We need a foot for the legs of a camp chair. Each leg is a vertical 25 mm round aluminium tube with a 1.5 mm wall, powder coated and cut square. A steel washer, 24 mm across and 2 mm thick, with an 8.4 mm hole, lies under the tube's end, inside the foot.

The foot must not mark decking or slip on it, and must stay on when the chair is dragged over grass. It is pushed on by hand at the end of the line. The worst load is a 120 kg sitter tipping back onto two legs: 600 N on one foot. It lives outdoors, in sun and frost. Four per chair, 200,000 a year.

Soft and grippy, in these numbers, means injection-moulded TPE. The foot is a plain cup, 22 mm tall, that stretches over the leg. Its bore is 24.4 mm, so it grips the 25 mm tube by 0.6 mm on the diameter and still lets the washer drop to the bottom.

The sole is 3 mm thick. On its own the tube's edge would press on it with 600 / 111 = 5.4 MPa and in time cut through; the washer spreads that to about 1.5 MPa. Above the washer, 15 mm of tube is gripped.

The bore's mouth opens by 1 mm a side over its top 2 mm, so the foot starts straight when pushed on by hand. The wall is 2.4 mm at the sole and thickens slightly upward, because the outside has 1 degree of draft. A 3 mm radius round the sole helps it slide over a board's edge.

The part in CadQuery (millimetres):

```python
"""Foot."""

from math import radians, tan
import cadquery as cq

TUBE = 25
FOOT_H, FOOT_SOLE, FOOT_WALL, FOOT_DRAFT, FOOT_LEAD = 22, 3, 2.4, 1, 1
GRIP = 0.3

bore = TUBE / 2 - GRIP
sole, mouth = bore + FOOT_WALL, bore + FOOT_WALL + FOOT_H * tan(radians(FOOT_DRAFT))
foot = (
    cq.Workplane("XZ")
    .polyline([
        (0, 0),
        (sole, 0),
        (mouth, FOOT_H),
        (bore + FOOT_LEAD, FOOT_H),
        (bore, FOOT_H - 2 * FOOT_LEAD),
        (bore, FOOT_SOLE),
        (0, FOOT_SOLE),
    ])
    .close()
    .revolve(360, (0, 0), (0, 1))
    .faces("<Z")
    .edges()
    .fillet(FOOT_SOLE)
)

result = foot
```
